- A ball screw hangs down inside a hollow rod. This part keeps the screw's free end from whipping against the rod.
- Screw end: a journal 10 mm in diameter below a 16 mm shoulder. A retaining clip, 16 mm across, sits 8.1 mm below the shoulder.
- Rod: smooth bore of 30 mm, closed at the bottom. It does not turn.
- Motion: the screw turns at up to 2,400 rpm while the rod slides past at 400 mm/s. Air trapped below must get by.
- Load: only the screw's own sideways sway.
- Some grease from the screw; no service for the life of the actuator.
- The rod is pushed on from below, over this part.
- Needed: 1,200 a year.

It rubs on steel at speed under hardly any load, so I turn it from acetal, which runs against steel with little grease and does not score the bore.

The ring is 8 mm long, which leaves 0.1 mm between shoulder and clip. The 10.1 mm hole turns freely on the journal. The outside is 29.7 mm: 0.15 mm of play all round lets it slide, yet stops the screw early.

That thin gap is only 14 mm² and would choke the air. The 30 mm bore displaces 707 mm² x 0.4 m/s, which would need 20 m/s through it. Four 4 mm holes add 50 mm² and bring that down to about 4.4 m/s. They lie on a 21 mm circle, outside the 16 mm clip and shoulder, so neither covers them.

A 0.5 mm chamfer on the lower edge leads the ring into the rod.

CAD program (FreeCAD, mm):

```python
"""Steady."""

import math

import FreeCAD as App
import Part
from FreeCAD import Vector

LEAD_IN = 0.5
SCREW_TIP_D = 10
STEADY_D, STEADY_L, STEADY_VENT, STEADY_VENT_PCD, STEADY_VENTS = 29.7, 8, 4, 21, 4


def round_edges(part, diameter, *heights):
    return [e for e in part.Edges if isinstance(e.Curve, Part.Circle) and abs(e.Curve.Radius - diameter / 2) < 0.01 and any(abs(e.Curve.Center.z - z) < 0.01 for z in heights)]


steady = Part.makeCylinder(STEADY_D / 2, STEADY_L)
steady = steady.cut(Part.makeCylinder(SCREW_TIP_D / 2 + 0.05, STEADY_L))
for i in range(STEADY_VENTS):
    angle = 2 * math.pi * i / STEADY_VENTS
    centre = Vector(math.cos(angle), math.sin(angle), 0) * (STEADY_VENT_PCD / 2)
    steady = steady.cut(Part.makeCylinder(STEADY_VENT / 2, STEADY_L, centre))
steady = steady.makeChamfer(LEAD_IN, round_edges(steady, STEADY_D, 0))

result = steady
Part.show(result)
```
